Please design the support that holds a plate evaporator upright in a benchtop chiller and props the deck above it.

Heights are from the top of the base sheet. x = 0 is the plane on which the evaporator's two standoffs seat, and the evaporator lies on the +x side; y = 0 is its middle.
- Evaporator, 1.2 kg: M6 studs at y 0, heights 91.1 and 171.1, pointing to -x. With its foam it fills x 0 to 44, heights 22 to 240.
- Base and deck: clearance holes for M4 screws at x 16, y ±18. The screws come from below the base and from above the deck, whose underside is at 303.9.
- Pump insulation begins at x -11.
- Power wires climb the -x side and are tied at y 16, height 261; the mount snaps into a 4.8 hole.

Worst load: 180 N down from the deck, in a 3 g knock. The air is damp. We build 1,500 a year.

One C-shaped strip does both jobs: its web carries the evaporator, and its two feet meet base and deck. Both feet turn to +x, below and above the evaporator, where there is free height; the -x side has only 11 mm.

The material is galvanised steel, 1.9 mm thick and 60 mm wide, cut and bent. The screws stand 17 mm from the middle of the web, so 180 N bends it with 3,060 N·mm. At a 7 mm stud hole 53 mm of width remains, and the stress is 3,060 / (53 x 1.9² / 6) = 96 MPa, below the yield of this steel.

The feet hold clinch nuts, since nobody can reach a loose nut under the evaporator. The stud holes have 1 mm of play for the brazed unit's tolerance. A 4.8 mm hole takes the cable mount.

The part in FreeCAD (millimetres):

```python
"""Post, where it stands in the chiller.

The origin is on the bench, under the middle of the chiller's front, with z up.
The brief's zero point lies at x -12, y 484, z 26.9.
"""

import math
import FreeCAD as App
import Part
from FreeCAD import Vector

X, Z = Vector(1, 0, 0), Vector(0, 0, 1)
SIDES = (-1, 1)
T, PLATE = 1.21, 1.9  # 18 and 14 gauge steel; each bends with an inside radius of its thickness
FOOT_H = 25
FLOOR = FOOT_H + PLATE
DECK = 332  # top of the deck
CLINCH = {4: (5.4, 7.9), 5: (6.4, 8.7)}  # shank and body of self-clinching nuts
TUBE_PITCH = 22
ROWS = 4
LEVELS = 12
ROW_PITCH = TUBE_PITCH * math.cos(math.radians(30))
COIL_H = (LEVELS + 0.5) * TUBE_PITCH
COIL_Y, COIL_Z = 32, 50
TUBES = [(COIL_Y + (row + 0.5) * ROW_PITCH, COIL_Z + COIL_H - (level + 1 - row % 2 / 2) * TUBE_PITCH)
         for level in range(LEVELS) for row in range(ROWS)[::1 if level % 2 else -1]]  # as the refrigerant meets them
EVAP_PORTS = (42, 172)
EVAP_STUDS = 80
FOAM = 6
LIQUID_Z = TUBES[-1][1]
EVAP_AT = Vector(-6, 484, LIQUID_Z + EVAP_PORTS[1] / 2)
POST_X = EVAP_AT.x - FOAM
TIE_HOLE = 4.8


def behind(seats, grip):
    """The places of nuts that lie grip under the screws' heads."""
    return [(point - way * grip, way) for point, way in seats]


# each seat is a point and the way it faces
DECK_POST = [(Vector(POST_X + 16, EVAP_AT.y + s * 18, DECK), Z) for s in SIDES]
POST_FOOT = [(Vector(POST_X + 16, EVAP_AT.y + s * 18, FOOT_H), -Z) for s in SIDES]
NUTS = behind(POST_FOOT, 2 * PLATE) + behind(DECK_POST, T + PLATE)
TIES = [(Vector(POST_X - PLATE, 500, 288), -X)]
EVAP_SEATS = [(Vector(POST_X - PLATE, EVAP_AT.y, EVAP_AT.z + s * EVAP_STUDS / 2), -X) for s in SIDES]


def pierce(shape, seats, d, reach=5):
    return shape.cut([Part.makeCylinder(d / 2, 2 * reach, point - way * reach, way) for point, way in seats])


def bend(shape, x, width, radius):
    """Round the corners that run across the strip at x."""
    corners = [e for e in shape.Edges
               if abs(e.Length - width) < 1e-4 and abs(e.CenterOfMass.x - x) < 1e-4]
    return shape.makeFillet(radius, corners)


# outer faces of the channel
x, low, high = POST_X - PLATE, FLOOR, DECK - T
width, flange = 60, 28 + PLATE / 2
y = EVAP_AT.y - width / 2

post = Part.makeBox(flange, width, high - low, Vector(x, y, low))
post = post.cut(Part.makeBox(flange, width + 2, high - low - 2 * PLATE, Vector(x + PLATE, y - 1, low + PLATE)))
post = bend(post, x, width, 2 * PLATE)
post = bend(post, x + PLATE, width, PLATE)
post = pierce(post, EVAP_SEATS, 7)
post = pierce(post, NUTS, CLINCH[4][0])
post = pierce(post, TIES, TIE_HOLE)

result = post
Part.show(result)
```
